- Locks and frees the sliding paper guide of a stapler, by a push from either side.
- Datum: the axis of the guide's 4 mm vertical pin, and the platform's top; x rearward, y across, z up.
- To lock, the guide must be lifted 0.35 mm off the platform against a 47 N spring on that pin, and stay up by itself.
- The guide has a cross groove from x -11.4 to -4, 1.8 mm high when lifted. Behind it, from y -8.3 to 11.3 and back to x 3.7, is a recess of the same height, with two pads at y -4.2 and 5.2. The pads are 1.6 mm wide and their faces stand at z 1.35 when lifted.
- The guide's ears end at y = ±33 and are hollow from y = ±21.1 outward. Each has an opening in its outer wall, in line with the groove, 7.4 mm wide and, when lifted, 15.2 mm high above the platform.
- Push by a finger: 40 N at most. 40,000 a year.

A small lift against 47 N, by a straight push, asks for a wedge. The part is a 1 mm thick slide with two wedges, one on each side of the pin so that the guide rises level. Each climbs 0.35 mm in 2 mm. With a friction of 0.2 above and below, the push is 47 x (0.175 + 0.4) = 27 N. A flat 1.6 mm long follows, on which the pads rest, so the lock can't creep back.

The wedges stand on a tongue behind the bar. A slot 4.3 mm wide lets the pin pass through 4 mm of travel, which takes the wedges clear of the pads.

At each end is a hollow knob, 7 mm wide and 14.5 mm high, that fills the ear's opening. The one to be pushed stands 5 mm out of its ear, and the other about 1 mm. The height is set by the freed guide: when it comes down 0.35 mm, its openings reach only 14.85 mm above the platform, and it would catch on knobs 15 mm high 0.15 mm before it is down. At 14.5 mm they stay 0.35 mm clear.

I take acetal for its low friction, and the shape comes from a plain two-plate mould.

The part in CadQuery (millimetres):

```python
"""Guide lock. Drawn locked: its wedges hold the guide and its pin up against the pin's spring.
The origin is on the platform's top, 13.5 mm ahead of the pin's axis."""

import cadquery as cq

PLAY = 0.2
GUIDE_L = 17
LOCK_THROW = 4
GUIDE_PIN = 13.5
WEDGES = (-4.2, 5.2)
TONGUE = (-8, 7)

GUIDE_Z = 0.35
BAR_X0 = 2.3
BAR_X1 = 9.3
BAR_T = 1
WEDGE_TOP = BAR_T + GUIDE_Z


def arch(grow, top):
    return (
        cq.Workplane("XZ")
        .polyline([(BAR_X0 - grow, -1), (BAR_X1 + grow, -1), (BAR_X1 + grow - 0.3, top), (BAR_X0 - grow + 0.3, top)])
        .close()
        .extrude(40, both=True)
        .faces(">Z")
        .edges("|Y")
        .fillet(2.5 + grow)
    )


def knobs(inset):
    sides = cq.Workplane("YZ")
    for y in (-21.1 - LOCK_THROW - 13, 21.4):
        sides = sides.polyline([(y + inset, -inset), (y + 13 - inset, -inset), (y + 12.7 - inset, 16), (y + 0.3 + inset, 16)]).close()
    # the guide's openings come down to 14.85 when it is freed
    return arch(-inset, 14.5 - inset).intersect(sides.extrude(20))


end = GUIDE_L - PLAY

# the bar and its tongue
lock = (
    cq.Workplane("XY")
    .polyline([(BAR_X0, -26), (BAR_X1, -26), (BAR_X1, TONGUE[0]), (end, TONGUE[0]), (end, TONGUE[1]), (BAR_X1, TONGUE[1]), (BAR_X1, 22), (BAR_X0, 22)])
    .close()
    .extrude(BAR_T)
)

wedges = cq.Workplane("YZ", origin=(end, 0, 0))
for y in WEDGES:
    wedges = wedges.polyline([(y - 2.8, BAR_T), (y - 0.8, WEDGE_TOP), (y + 0.8, WEDGE_TOP), (y + 1.2, BAR_T)]).close()
lock = lock.union(wedges.extrude(2 * (GUIDE_PIN - end)))

pin_slot = (
    cq.Workplane("XY")
    .center(GUIDE_PIN, -LOCK_THROW / 2)
    .slot2D(LOCK_THROW + 4.3, 4.3, 90)
    .extrude(WEDGE_TOP)
)
lock = lock.cut(pin_slot).union(knobs(0)).cut(knobs(1.5))

result = lock
```
